- Visible end panel of a driverless vehicle; holds two lights and an emergency stop button.
- Datum: the floor, on the centre line.
- It continues the body's outline: an arc of R550 over ±32.3°, then on each side a 16 mm flat and a corner of R80.
- Its opening runs from a steel skirt at 68 mm up to a body edge at 158, and ends 22.7° into each corner.
- Steel bars, 12 mm square, stand 3 mm inside the outline, 145 mm to either side and behind the middle of each flat. They may be tapped.
- Lights: noses of 99.5 × 17.5 mm, 220 mm to either side, 107 up, bonded from behind.
- Stop button for a 22 mm hole, 282 mm to the left, 136 up. It gets struck with a fist.
- Indoor use, swings of 20 °C, many scrapes.
- 300 a year.

The panel curves in one direction only, so it doesn't need a mould. I rout it flat from 3 mm black ABS, with all its openings, and bend it hot over a form. A laser would melt the edges and give off hydrogen cyanide. The colour goes right through, so scrapes don't show a second one. ABS also bonds well to the lights.

Three millimetres bring its outside level with the body while its back rests on the bars. It is 88.5 mm high, which leaves 0.5 mm below and 1 mm above, and it runs 22° round each corner.

Eight M4 screws hold it, two to a bar. Their holes are 5 mm, since ABS grows more than steel: over the 320 mm from the middle to the outer bar, 20 °C make about 0.5 mm.

A fist on the stop button would flex an open span, but the outer bar stands only about 22 mm from the button's centre and takes the blow.

The part in CadQuery (millimetres):

```python
"""Front fascia."""

import math
import cadquery as cq

BODY_L, BODY_W = 940, 690
END_R, CORNER_R, END_FLAT = 550, 80, 16  # each end: one wide arc, two short flats, two corners
END_CENTRE = BODY_L / 2 - END_R
END_ANGLE = math.degrees(math.asin((BODY_W / 2 - CORNER_R) / math.hypot(END_R - CORNER_R, END_FLAT)) - math.atan2(END_FLAT, END_R - CORNER_R))
CORNER_X = END_CENTRE + (END_R - CORNER_R) * math.cos(math.radians(END_ANGLE)) - END_FLAT * math.sin(math.radians(END_ANGLE))
SHELL_RIM = 68.5
COVER_HOLE = 5  # for M4 in the plastic covers: takes up their forming and their growth with heat
FASCIA_T, FASCIA_Z0, FASCIA_Z1, FASCIA_WRAP = 3, SHELL_RIM, 157, 22
STAY_Y = 145
STAY_SCREWS = (80, 140)
LIGHT_Y, LIGHT_Z, LIGHT_L, LIGHT_H, LIGHT_R = 220, 107, 100, 18, 4
STOP_Y, STOP_Z, PANEL_HOLE = 282, 136, 22.3
SIDES = (1, -1)


def polar(r, angle, centre=(0, 0)):
    return (centre[0] + r * math.cos(math.radians(angle)), centre[1] + r * math.sin(math.radians(angle)))


def on_end(y, z):
    """On the wide arc of the front end; its own Z points outward."""
    angle = math.degrees(math.asin(y / END_R))
    return cq.Plane((*polar(END_R, angle, (END_CENTRE, 0)), z), (*polar(1, angle + 90), 0), (*polar(1, angle), 0))


def on_flat(side, z):
    """On the short flat between the front end's arc and a corner."""
    x, y = polar(END_FLAT / 2, END_ANGLE + 90, polar(END_R, END_ANGLE, (END_CENTRE, 0)))
    return cq.Plane((x, side * y, z), (*polar(1, side * END_ANGLE + 90), 0), (*polar(1, side * END_ANGLE), 0))


def stay_places(z):
    return [on_end(s * STAY_Y, z) for s in SIDES] + [on_flat(s, z) for s in SIDES]


def fascia_points(inset=0):
    """From the right end to the left: corner arc, flat, wide arc, flat, corner arc."""
    corner = (CORNER_X, BODY_W / 2 - CORNER_R)
    left = [polar(END_R - inset, END_ANGLE, (END_CENTRE, 0))]
    left += [polar(CORNER_R - inset, END_ANGLE + turn, corner) for turn in (0, FASCIA_WRAP / 2, FASCIA_WRAP)]
    right = [(x, -y) for x, y in reversed(left)]
    return right + [(END_CENTRE + END_R - inset, 0)] + left


LIGHT_WINDOWS = [(s * LIGHT_Y, LIGHT_Z, LIGHT_L, LIGHT_H, LIGHT_R) for s in SIDES]
FASCIA_HOLES = [(place, COVER_HOLE) for z in STAY_SCREWS for place in stay_places(z)] + [(on_end(STOP_Y, STOP_Z), PANEL_HOLE)]

# the section of bent sheet: along the outside, then back along the inside
outer = fascia_points()
inner = fascia_points(FASCIA_T)[::-1]
result = (
    cq.Workplane("XY", origin=(0, 0, FASCIA_Z0))
    .moveTo(*outer[0])
    .threePointArc(outer[1], outer[2])
    .lineTo(*outer[3])
    .threePointArc(outer[4], outer[5])
    .lineTo(*outer[6])
    .threePointArc(outer[7], outer[8])
    .lineTo(*inner[0])
    .threePointArc(inner[1], inner[2])
    .lineTo(*inner[3])
    .threePointArc(inner[4], inner[5])
    .lineTo(*inner[6])
    .threePointArc(inner[7], inner[8])
    .close()
    .extrude(FASCIA_Z1 - FASCIA_Z0)
)

for y, z, length, height, r in LIGHT_WINDOWS:
    window = cq.Sketch().rect(length, height).vertices().fillet(r)
    result = result.cut(cq.Workplane(on_end(y, z)).placeSketch(window).extrude(10, both=True))

for place, d in FASCIA_HOLES:
    result = result.cut(cq.Workplane(place).circle(d / 2).extrude(6, both=True))
```
